- Holds a drop head over a microscope slide and carries the gooseneck that feeds it.
- Datum: midpoint between the two clamp screws, on the arm's back face, at mid reach; x to the right.
- Support: a channel 25.15 mm high and 8 mm deep from x = -31.75 to 31.75. Two M4 threads, 12 mm deep, are in its floor at x = ±10.
- Travel: 10 mm each way along x.
- Drop head: four M3 screws, 10 mm apart along x and 16 mm in height, centred at x = -211. It weighs 0.2 kg with its line.
- Gooseneck: 10.5 mm in diameter, along the front face. It also crosses the clamp screws, so nothing may stand proud there.
- Three clips, one M4 screw each, at x = -170, -105 and -40. Each clip reaches 6.5 mm below its screw and 17.3 mm above. The screws enter 7.2 mm.
- Quantity: 50 a year.

The load is almost nothing: 2 N at up to 189 mm from the channel's edge gives about 0.5 MPa. Screws and clips set the section. The clips span 23.8 mm, so a 25 mm bar holds them with their screw holes 5.5 mm below the middle.

The clamp screws pass through a slot 4.5 x 44 mm, which gives the 10 mm each way. A wider step, 7.5 x 47.5 mm and 4.3 mm deep, takes their 4 mm heads 0.3 mm below the face, and the gooseneck runs over them at any reach. In 8 mm of thickness that leaves 3.7 mm under the heads; 6 mm would leave 1.7 mm. The clip screws, entering 7.2 mm, also stop short of the channel's floor.

The bar is 260 mm long and its tail extends 39 mm past the datum. At full reach it still nearly fills the channel. It is milled from 6061-T6 flat bar, with the edges, slot and threads in one set-up.

CAD program (build123d, mm):

```python
"""Arm."""

from build123d import *

M3, M4, M5, M6 = 3, 4, 5, 6
CLEARANCE = {M4: 4.5, M5: 5.5, M6: 6.6}
ARM_L, ARM_H = 260, 25
ARM_T = 8
ARM_CORNER_R = 1
ARM_TAIL = 39
REACH = 20
REACH_SCREW_PITCH = 20
REACH_SLOT_W = CLEARANCE[M4]
REACH_SINK_W = 7.5
REACH_SINK_DEPTH = 4.3  # the heads lie 0.3 under the face along which the gooseneck runs
CLIP_COUNT, CLIP_PITCH = 3, 65
CLIP_FROM_TIP = 51
CLIP_DROP = 5.5
HEAD_HOLES_FROM_TIP = 10
HEAD_HOLES_PITCH = (10, 16)
ARM_TIP = ARM_TAIL - ARM_L
REACH_SLOT_L = REACH + REACH_SCREW_PITCH + M4
REACH_SINK_L = REACH + REACH_SCREW_PITCH + REACH_SINK_W  # lengthened to clear both heads over the whole reach
CLIP_HOLES = [(ARM_TIP + CLIP_FROM_TIP + k * CLIP_PITCH, -CLIP_DROP) for k in range(CLIP_COUNT)]


def grid(pitch_u, pitch_v, u=0, v=0):
    """The four corners of a hole pattern about (u, v)."""
    return [(u + i * pitch_u / 2, v + j * pitch_v / 2) for j in (-1, 1) for i in (-1, 1)]


HEAD_HOLES = grid(*HEAD_HOLES_PITCH, u=ARM_TIP + HEAD_HOLES_FROM_TIP)

with BuildPart() as arm:
    with BuildSketch(Plane.XZ):
        with Locations((ARM_TIP, 0)):
            RectangleRounded(ARM_L, ARM_H, ARM_CORNER_R, align=(Align.MIN, Align.CENTER))
        SlotOverall(REACH_SLOT_L, REACH_SLOT_W, mode=Mode.SUBTRACT)
    extrude(amount=ARM_T)
    # Step in the slot, on which the heads of the reach screws bear
    with BuildSketch(Plane.XZ.offset(ARM_T)):
        SlotOverall(REACH_SINK_L, REACH_SINK_W)
    extrude(amount=-REACH_SINK_DEPTH, mode=Mode.SUBTRACT)
    with Locations(Plane.XZ.offset(ARM_T)):
        with Locations(*CLIP_HOLES):
            Hole(M4 / 2, ARM_T)
        # Threads for the drop head of the dispensing unit
        with Locations(*HEAD_HOLES):
            Hole(M3 / 2, ARM_T)

result = arm.part
```
